Four screws lock the saddle of a gear hobbing machine, and each needs a fixed handle so that no spanner has to be found.

The screw stands upright. Its round steel head is 36 mm across and has a 16 mm hole right through it, which crosses the screw's axis and rises outward at 18° from level. Take the crossing point as the datum. The handle must stay in that hole for good, and nothing may stick out on the far side, where sleeves would catch.

The operator pulls level, with up to 300 N at 140 mm from the datum along the handle. That gives about 40 N m on the screw. He often has oily hands or gloves. The next such screw stands 240 mm away, and the handle swings only on the side away from the table. Please plan for 80 a year.

The handle is a plain bar turned from C45: first the shank and the taper, then the round end. It is 175 mm long and reaches 160 mm outward from the screw's axis, so a whole hand fits outside the head.

The shank is 16.03 mm across, a press fit of 0.03 mm in the 16 mm hole, and needs no pin or thread. It begins 15 mm behind the axis, so its inner end stays inside the 36 mm head. It keeps its diameter to 22 mm on the other side, just past the slanted mouth of the hole. A sharp edge at its inner end would be 0.03 mm wider than the hole and would shave the bore on its way in. So that end has a lead-in 2 mm long at 15° to the axis, which leaves its face 15 mm across.

From there it thickens to 23.5 mm near the outer end, which suits a gloved hand better than 16 mm. The end has an 8 mm radius for the palm.

The bar is most stressed where it leaves the head: 300 N × 121 mm / 402 mm³ = 90 MPa, well below what C45 yields at.

The model, in OpenSCAD:

```openscad
// Clamp handle, drawn upright: z runs outward along the bar, from 0 where it crosses the screw's axis.

$fn = 96;

bottom = -15;
top = 160;
neck_radius = 8.015;
neck_top = 22;
lead_in = 2;       // length of the cone that guides the press fit into its hole
lead_in_angle = 15;   // to the axis
top_radius = 12;   // at the sharp corner, before rounding
rounding = 8;

// The rounding touches the tapered side and the flat top.
taper = atan((top_radius - neck_radius) / (top - neck_top));
centre_r = top_radius - rounding * tan(taper) - rounding / cos(taper);
centre_z = top - rounding;
steps = 32;

module profile() {
    polygon(concat(
        [[0, bottom], [neck_radius - lead_in * tan(lead_in_angle), bottom],
         [neck_radius, bottom + lead_in], [neck_radius, neck_top]],
        [for (i = [0 : steps])
            let (a = -taper + (90 + taper) * i / steps)
            [centre_r + rounding * cos(a), centre_z + rounding * sin(a)]],
        [[0, top]]
    ));
}

rotate_extrude() profile();
```
